- Shows the ratings and approval marks of a 63 A plug for its whole life.
- Place: the waist of the plug's nylon shroud, a cylinder 68.6 mm across, from 16 to 58 mm behind the mouth.
- On both sides of the waist the shroud is up to 69.5 mm across and slides into a socket each time it is used; the label must not rub there.
- Rain, mud, and wiping with a wet cloth.
- Put on by hand, on a curved surface, 30,000 times a year.

The waist lies 0.45 mm below the shroud's rear band, so a 0.2 mm film stays clear of the socket as the plug slides in. PET film with adhesive resists water and wiping.

The label is 30 mm round the shroud and 20 mm along it. That fits the 42 mm waist with room for placing by hand, and covers only about 50° of the curve, so it lies down without creasing. The corners are rounded to 2 mm because sharp ones lift first. A steel-rule die cuts it in one stroke.

CAD program (CadQuery, mm):

```python
"""Label, drawn curved as it lies on the waist.

z runs along the shroud's axis toward the cable, from the label's front edge, 20.5 mm behind the mouth.
"""

from math import degrees, radians, sin
import cadquery as cq

SHROUD_R = 69.5 / 2
WAIST_R = 34.3
LABEL_L = 30
LABEL_W = 20
LABEL_T = 0.2
LABEL_CORNER = 2
LABEL_ARC = degrees(LABEL_L / (WAIST_R + LABEL_T / 2))

outline = (
    cq.Workplane("YZ", origin=(0, 0, LABEL_W / 2))
    .rect(2 * (WAIST_R + LABEL_T) * sin(radians(LABEL_ARC / 2)), LABEL_W)
    .extrude(SHROUD_R)
    .edges("|X")
    .fillet(LABEL_CORNER)
    .rotate((0, 0, 0), (0, 0, 1), LABEL_ARC / 2)
)

label = (
    cq.Workplane("XZ")
    .moveTo(WAIST_R, 0)
    .rect(LABEL_T, LABEL_W, centered=False)
    .revolve(LABEL_ARC, (0, 0, 0), (0, 1, 0))
    .intersect(outline)
)

result = label
```
